In a robotic mower the cutter slides up and down on two upright rods. Round bearings on the first rod locate it. This bearing runs on the second rod, and only has to stop the cutter from turning and tilting.

- Rods: 8 mm ground stainless steel, nominally 128 mm apart. Moulding scatter changes that by up to ±0.5 mm against the cutter's carrier.
- Seats: 12 mm holes, 7 mm deep, in glass-filled nylon; one at each end of a tube, 43 mm between outer faces.
- Side load square to the line between the rods: 195 N.
- At each end of the 45 mm travel a boss, 14 mm in diameter, stops the bearing's outer face with 200 N.
- Inside a closed housing, with no greasing.
- The cutter moves at 2 mm/s, and only to set the cutting height.
- 30,000 a year.

A round bore here would fight the first rod whenever the spacing is off. So the bore is a slot, 8.2 wide and 9.8 long, with its length toward the other rod. The 8 mm rod can sit (9.8 − 8) / 2 = 0.9 mm off either way, against the 0.5 expected, and still has only 0.2 of play in the direction that carries load.

Phosphor bronze isn't self-lubricating, and dry on steel it slowly wears. It will do here because the cutter moves seldom and only creeps: even at 195 N and a friction of 0.4, rubbing makes 0.4 × 195 × 0.002 = 0.16 W, too little to heat the bush or make it seize. A lift that moved all day would need oil-filled bronze. I turn the bush from bar, then broach the slot. At first the rod touches the slot's flat along a line, so it has to bed in. Once it has worn 0.05 mm deep it bears on a strip 1.3 mm wide, and 195 N makes 195 / (1.3 × 8) = 19 MPa. That is far below the bronze's yield, which is over 200 MPa, but each worn side adds 0.05 to the play.

The knurled body, 12.08 in diameter, is pressed hot into the 12 mm seat, and the knurl keeps the slot pointing the right way. Beyond the slot's ends 1.1 mm of wall remains, which is enough because no force acts there.

A flange of 15 × 1.5 passes the end-stop's 200 N to the nylon at 200 / 64 = 3.1 MPa.

CAD program (CadQuery, mm):

```python
"""Slot bush. On the second rod, so that the rods' spacing may differ from that of the seats in the cutter's carrier by 0.9"""

import cadquery as cq

SEAT = 7  # the depth of a moulded press seat
BUSH_L, BUSH_FLANGE_T, BUSH_SLOT = SEAT, 1.5, 1.6
GUIDE_BUSH = (8.2, 12, 15)


def bush_slot(z0, z1):
    """Drawn out across the mower, toward the other rod."""
    r = GUIDE_BUSH[0] / 2
    return (
        cq.Workplane("XY", origin=(0, 0, z0))
        .rect(2 * r, 2 * r + BUSH_SLOT)
        .extrude(z1 - z0)
        .edges("|Z")
        .fillet(r - 0.1)
    )


size = GUIDE_BUSH

bore, r, flange, end = size[0] / 2, size[1] / 2 + 0.04, size[2] / 2, 0.5 - BUSH_L

# The lead-in cone runs on inside the bore, where the slot trims it
result = (
    cq.Workplane("YZ")
    .polyline([
        (bore + 0.3, end),
        (r - 0.6, end),
        (r, end + 0.6),
        (r, 0),
        (flange, 0),
        (flange, BUSH_FLANGE_T),
        (bore - 1, BUSH_FLANGE_T),
        (bore - 1, end + 1.3),
    ])
    .close()
    .revolve(360, (0, 0), (0, 1))
    .cut(bush_slot(end, BUSH_FLANGE_T))
)
```
